Design the bay that guides a 1 kg battery into a drone's hub and carries it, 30 N in a hard landing. We need 200 a year.

x runs outward from the hub's axis, z up from the lower plate; the upper plate is at z = 48. Both have 3.4 mm holes at (92.4, ±23.9), the upper also at (87.0, ±39.3). The battery drops in from above. It widens from 39 mm at x = 100 to 154 mm at x = 199. Its nose has its underside at z = 15; beyond x = 118 the body goes on down through the lower plate, which ends at x = 117.6. Two rails on the outer face, 8 mm wide and 4.5 mm proud at y = ±45, end at z = 22. A catch 15 mm wide reaches in to x = 94 above z = 41.8.

A circuit board, 34 mm wide with its top at z = 8, reaches x = 115. Its 9 × 26 mm socket at x = 109 meets the nose and mustn't carry weight. Flanking frames leave 2.2 mm beside the battery; outward there is room to x = 210.

The battery should find its place blind and rest on the bay, not on the socket. I print the bay in PA12: shelf, ledges and flared guides face different ways, and 200 a year don't pay for a mould with slides.

The 1.6 mm walls follow the battery's wedge with 0.4 mm to spare at nose and flanks. Each rail runs in a slot 8.6 mm wide, which opens by 2.2 mm a side over its top 6 mm, and lands on a ledge at z = 22. Two blocks of 10 × 7.4 mm stand on the lower plate and meet the nose at z = 15, so the socket is spared.

A shelf at z = 10 covers the board, with an opening 0.5 mm larger than the socket on each side. The nose wall has a gap 17 mm wide for the catch. Posts and upper lugs at the plates' holes have 2.3 mm pilots for 2.9 mm tapping screws. A low rim, 4 mm high, closes the gap along the battery's outer face.

The part in CadQuery (millimetres):

```python
"""Battery bay."""

import math
import cadquery as cq

ARM_PITCH = 60
PILOT = {2.2: 1.75, 2.9: 2.3}  # for thread-forming screws in nylon
FRAME_H = 48
SPOKE_HALF = 32.6
SCREW_Y = 25.5
POST_R = 92
LUG_R, LUG_Y = 95, 9.5
WALL = 1.6
BAY_NOSE, BAY_STEP, BAY_FACE = 99.6, 117.6, 206
SHELF_Z, RIM_H, LEDGE_Z = 10, 4, 22
RAIL_Y = 45
RAIL_W = 8
RAIL_PLAY, GUIDE_W, GUIDE_FLARE, GUIDE_FLARE_H = 0.3, 3, 2.2, 6
POST_D, LUG_H = 7.5, 8
REST_X, REST_Y, REST_L, REST_W = 112, 21.3, 10, 7.4  # under the battery's nose
CASE_FACE = 199
NOSE_Z = 15
CATCH_W = 15
CATCH_Z = 41.8
CONTACT_X = 109
CONTACT_L = 9
CONTACT_W = 26


def sin(angle):
    return math.sin(math.radians(angle))


def cos(angle):
    return math.cos(math.radians(angle))


def polar(r, angle, across=0):
    return r * cos(angle) - across * sin(angle), r * sin(angle) + across * cos(angle)


BAY_POSTS = [polar(POST_R, side * ARM_PITCH / 2, -side * SCREW_Y) for side in (-1, 1)]
BAY_LUGS = [polar(LUG_R, side * ARM_PITCH / 2, -side * LUG_Y) for side in (-1, 1)]


def wedge(side, nose, face, nose_r, face_r):
    """The plan of a battery: its flanks run parallel to two lines from the hub's axis, 30 degrees either side of x, at the distance side from them."""
    half = [(x * sin(ARM_PITCH / 2) - side) / cos(ARM_PITCH / 2) for x in (nose, face)]
    corners = [(nose, -half[0]), (face, -half[1]), (face, half[1]), (nose, half[0])]
    return (
        cq.Sketch()
        .polygon(corners + corners[:1])
        .vertices(">X")
        .fillet(face_r)
        .reset()
        .vertices("<X")
        .fillet(nose_r)
        .reset()
    )


def slab(plan, z0, z1):
    return cq.Workplane("XY", origin=(0, 0, z0)).placeSketch(plan).extrude(z1 - z0)


def block(x0, x1, y0, y1, z0, z1):
    return cq.Workplane("XY", origin=(x0, y0, z0)).box(x1 - x0, y1 - y0, z1 - z0, centered=False)


def posts(places, d, z0, z1):
    return cq.Workplane("XY", origin=(0, 0, z0)).pushPoints(places).circle(d / 2).extrude(z1 - z0)


def slot_between(a, b, width, z0, z1):
    angle = math.degrees(math.atan2(b[1] - a[1], b[0] - a[0]))
    return (
        cq.Workplane("XY", origin=((a[0] + b[0]) / 2, (a[1] + b[1]) / 2, z0))
        .slot2D(math.dist(a, b) + width, width, angle)
        .extrude(z1 - z0)
    )


def bay_shell(rim_h):
    side = SPOKE_HALF - WALL
    room = wedge(SPOKE_HALF, BAY_NOSE, BAY_FACE - WALL, 4, 1.5)
    part = slab(wedge(side, BAY_NOSE - WALL, BAY_FACE, 5, 1), 0, FRAME_H)
    for x, y in BAY_POSTS:
        part = part.union(slot_between((x, y), (BAY_NOSE + 3, math.copysign(20, y)), POST_D, 0, FRAME_H))
    part = part.cut(slab(room, 0, FRAME_H))

    rim = slab(room, 0, rim_h).cut(
        slab(wedge(SPOKE_HALF - 1, BAY_NOSE - 1, CASE_FACE + 0.4, 1, 9.5), 0, rim_h)
    )
    part = (
        part.union(rim)
        .union(slab(wedge(side + 0.5, BAY_NOSE - 1, BAY_STEP, 5, 0.5), SHELF_Z, SHELF_Z + WALL))
        .union(slab(wedge(side + 0.5, BAY_STEP - WALL, BAY_STEP, 0.3, 0.3), 0, SHELF_Z))
    )
    rests = (  # these stand on the bottom plate, and keep the battery's weight off its contacts
        cq.Workplane("XY")
        .pushPoints([(REST_X, -REST_Y), (REST_X, REST_Y)])
        .rect(REST_L, REST_W)
        .extrude(NOSE_Z)
    )
    part = part.union(rests)
    for post, lug in zip(BAY_POSTS, BAY_LUGS):
        part = part.union(slot_between(post, lug, POST_D - 0.5, FRAME_H - LUG_H, FRAME_H))

    half, top = RAIL_W / 2 + RAIL_PLAY, FRAME_H - RIM_H
    way_in = [(half, LEDGE_Z), (half, top - GUIDE_FLARE_H), (half + GUIDE_FLARE, top), (half + GUIDE_FLARE, FRAME_H)]
    for y in (-RAIL_Y, RAIL_Y):  # a ledge and two flared guides for each rail
        part = part.union(
            block(CASE_FACE + 0.4, BAY_FACE - 1, y - half - GUIDE_W, y + half + GUIDE_W, LEDGE_Z - 4, top)
        )
        channel = (
            cq.Workplane("YZ", origin=(CASE_FACE, 0, 0))
            .polyline([(y + side * dy, z) for side in (1, -1) for dy, z in way_in[::side]])
            .close()
            .extrude(BAY_FACE - WALL - CASE_FACE)
        )
        part = part.cut(channel)

    return (
        part.cut(block(BAY_NOSE - 4, BAY_STEP - WALL, -17.6, 17.6, 0, SHELF_Z))  # over the power board's tab
        .cut(
            block(
                CONTACT_X - CONTACT_L / 2 - 0.5,
                CONTACT_X + CONTACT_L / 2 + 0.5,
                -CONTACT_W / 2 - 0.5,
                CONTACT_W / 2 + 0.5,
                SHELF_Z,
                NOSE_Z,
            )
        )
        .cut(block(BAY_NOSE - 4, BAY_NOSE + 1, -CATCH_W / 2 - 1, CATCH_W / 2 + 1, CATCH_Z - 2, FRAME_H))
        .cut(posts(BAY_POSTS + BAY_LUGS, PILOT[2.9], 0, FRAME_H))
    )


result = bay_shell(RIM_H)
```
